A side wing of a robot's cargo bed is bolted to the hull through this member. Measured from the wing's front end, four 40 mm square steel tubes meet it at 20, 365, 710 and 1,030 mm, and the wing is 1,050 mm long. The hull's 3 mm side wall has M8 clearance holes at 90, 400, 660 and 980 mm, 4 mm below the tubes' centre line, and the bolts come from inside the hull. On the centre line at 185 mm, a cable socket with a 19 mm hexagon stands out of the wall. Half the payload, 1.5 kN, may rest on the wing 80 mm out from the hull. It is exposed to mud and rain; 2,000 are needed a year.

The bolts come from inside, where nobody could hold a nut on the far side, so this bar has to carry the threads. Flat S355, 8 mm thick, gives an M8 bolt a thread as long as its diameter. It is laser cut without the four bolt holes. These are drilled 6.8 mm in a jig and tapped after the tubes are welded on, so welding can't pull them out of place; a tap alone would follow a hole that had moved.

The bar is 1,050 × 40 mm, as high as the tubes. The load of 1.5 kN × 80 mm = 120 N m tips the wing about the bar's lower edge, 16 mm below the bolts. They share 7.5 kN, or 1.9 kN each. Every bolt's centre lies 15 to 50 mm from the side of a tube, so the bar hardly bends between them.

A 24 mm hole clears the socket's hexagon, which is 22 mm across corners. Three long slots, 22 mm high, lie between bolts and tubes and save about 0.7 kg per bar.

The part in build123d (millimetres):

```python
"""Wing bar.

The origin is the middle of the bar; y runs from its front end to its rear, z up.
The constants give y and z on the robot, where the wing's front end lies at y = -600.
"""

from build123d import *

BED_FRONT = -600
BED_REAR = 450
BED_Y, BED_L = (BED_FRONT + BED_REAR) / 2, BED_REAR - BED_FRONT
TUBE = 40
WING_Z = 454
WING_BAR_T = 8
WING_BOLT_YS = (-510, -200, 60, 380)
WING_BOLT_Z = 450
WING_WINDOWS, WING_WINDOW_H = [(-385, -270), (-165, 25), (145, 345)], 22  # in the bar, between its bolts and rungs
ARCH_Y = -415
GLAND_ROOM = 24


def middle(span):
    return sum(span) / 2


def length_of(span):
    return span[1] - span[0]


with BuildPart() as bar:
    with BuildSketch(Plane.YZ):
        Rectangle(BED_L, TUBE)
        with Locations(*[(y - BED_Y, WING_BOLT_Z - WING_Z) for y in WING_BOLT_YS]):
            Circle(8 / 2, mode=Mode.SUBTRACT)
        with Locations((ARCH_Y - BED_Y, 0)):
            Circle(GLAND_ROOM / 2, mode=Mode.SUBTRACT)
        for span in WING_WINDOWS:
            with Locations((middle(span) - BED_Y, 0)):
                SlotOverall(length_of(span), WING_WINDOW_H, mode=Mode.SUBTRACT)
    extrude(amount=WING_BAR_T / 2, both=True)

result = bar.part
```
